If a robot's base axis runs away at full speed, this fixed piece has to absorb 423 J and stop it; it may be scrapped afterwards. It stands upright in an aluminium base, in a 19 mm reamed hole, 61 mm deep and open below, under a slot 21 mm wide. With the slot's floor as z = 0, the slot lets the piece lean 29° to either side. A steel dog on the turning shoulder strikes it sideways, with its lower tip at z = 38. The shoulder's underside passes at z = 52. A polyurethane sleeve, 14 mm bore, 18 outside and 14 long, must sit where the dog strikes, for light contacts. We fit 400 a year and sell spares.

Energy is force times travel, so the pin is meant to bend, not to resist. Bar of 42CrMo4, tempered to 1,000 MPa, yields at about 750 MPa and bends far without cracking. At 19 mm its plastic moment is 750 × 19³/6 = 857 N·m. Over the 29° that the slot allows, 0.506 rad, it takes 434 J. That is 11 J more than needed, so a test must confirm it.

The bending moment has to be held by aluminium, so the shank is 60 mm long. It is ground to 19.04 mm for a press fit and stops on a 20.5 mm collar at the slot's floor. The collar tapers back to 19 mm, which avoids a sharp corner above it. Under it, at z = 0, where the moment is greatest, a 0.4 mm radius joins it to the shank: from a square corner the pin could crack before it has bent 29°. The base's designer is asked for a 0.5 mm chamfer on the hole's mouth to clear the radius; the collar then stops on the 0.25 mm of floor outside it. A grinding undercut won't do: at 0.2 mm deep it would leave only 410 J.

The top ends at z = 50, 2 mm under the shoulder. Its last 14 mm are turned down to 14 mm for the sleeve. The pin is turned, heat treated, ground and blackened.

CAD program (CadQuery, mm):

```python
"""Stop pin."""

import cadquery as cq

LEAD = 0.5  # lead-in chamfer

STOP_D = 19
STOP_SHANK = 60
STOP_ROOT = 168
STOP_TOP = 218
STOP_BUFFER = (14, 18, 14)
STOP_WELL = 21
ROOT_R = 0.4  # under the collar, where the pin bends; a 0.5 chamfer on the hole's mouth clears it


def make_stop_pin():
    """z = 0 is the floor of its well."""
    r, neck, top = STOP_D / 2, STOP_BUFFER[0] / 2, STOP_TOP - STOP_ROOT
    step = top - STOP_BUFFER[2]
    # It is ground for a press fit, and ends in a collar on z = 0.
    shank = (STOP_D + 0.04) / 2
    collar = STOP_WELL / 2 - 0.25
    return (
        cq.Workplane("XZ")
        .moveTo(0, -STOP_SHANK)
        .lineTo(r - 1, -STOP_SHANK)
        .lineTo(shank, 1 - STOP_SHANK)
        .lineTo(shank, -ROOT_R)
        .tangentArcPoint((shank + ROOT_R, 0), relative=False)
        .lineTo(collar, 0)
        .lineTo(collar, 1)
        .lineTo(r, 3)
        .lineTo(r, step)
        .lineTo(neck, step)
        .lineTo(neck, top - LEAD)
        .lineTo(neck - LEAD, top)
        .lineTo(0, top)
        .close()
        .revolve(360, (0, 0, 0), (0, 1, 0))
    )


result = make_stop_pin()
```
